Two thin cheeks of an aluminium fork turn on hardened shoulder screws; this is the middle joint of a prosthetic finger. Please give each cheek a bearing.

Measured from the finger's mid-plane: the cheek runs from 7.35 to 8.1, and its eye has an outside radius of 3.2. The screw's shoulder is 2.96 mm in diameter and reaches from 5.85 to 8.15, where its head begins. The finger's tube, which doesn't turn with the fork, has its surface at 5.75.

Each side bears up to 130 N at rest. The joint swings through 97° at every grip, some 200 times a day, and nobody will oil it. It sits in the open, with rain and sweat. 1600 a year.

A cheek only 0.75 mm thick is too narrow a bearing: 130 N on 3 mm would be 58 MPa. The free space is on the inside, between cheek and tube, so I put a thick flange there. It is 1.45 mm long and 5 mm across, and makes the bearing 2.2 mm long in all, which brings the pressure down to 20 MPa. It ends 0.15 mm short of the tube.

The body is 4.01 mm across for a light press into a 4 mm hole, and leaves 1.2 mm of aluminium round it in the eye. It ends flush with the cheek's outside. The 3.0 mm bore gives the shoulder 0.04 mm of play. Phosphor bronze runs on hardened steel with little care and doesn't rust. The bush is turned in one chucking and nickel-plated, and measures 4.01 mm over the plating. Nickel would gall on the dry steel, so the bore is first turned to 2.9 mm and is reamed to 3.0 mm after plating: the shoulder then runs on bare bronze.

The part in build123d (millimetres):

```python
"""Fork bush."""

from build123d import *

PRESS = 0.012
AXLE_D = 3
BUSH_D, BUSH_FLANGE_D = 4, 5
CROSS_AXLE_L = 11.7
FORK_W = 16.2
FORK_GAP = 14.7


def outline(points):
    with BuildSketch() as s:
        with BuildLine():
            Polyline(*points, close=True)
        make_face()
    return s.sketch


def turned(points, axis=Axis.Z):
    """Revolves a half section: (radius, z) about Z, or (x, radius) about X."""
    revolve(Plane.XZ * (points if isinstance(points, Sketch) else outline(points)), axis)


def bush_section(bore_d, d, flange_d, length, flange_t):
    """A flanged bush that is pressed in along +z up to its flange at z = 0."""
    b, r, f = bore_d / 2, (d + PRESS) / 2, flange_d / 2
    return [(b + 0.15, -flange_t), (f, -flange_t), (f, 0), (r, 0), (r, length - 0.3), (r - 0.15, length), (b, length), (b, 0.15 - flange_t)]


FORK_BUSH = bush_section(AXLE_D, BUSH_D, BUSH_FLANGE_D, (FORK_W - FORK_GAP) / 2, (FORK_GAP - CROSS_AXLE_L) / 2 - 0.05)
points = FORK_BUSH

with BuildPart() as p:
    turned(points)

result = p.part
```
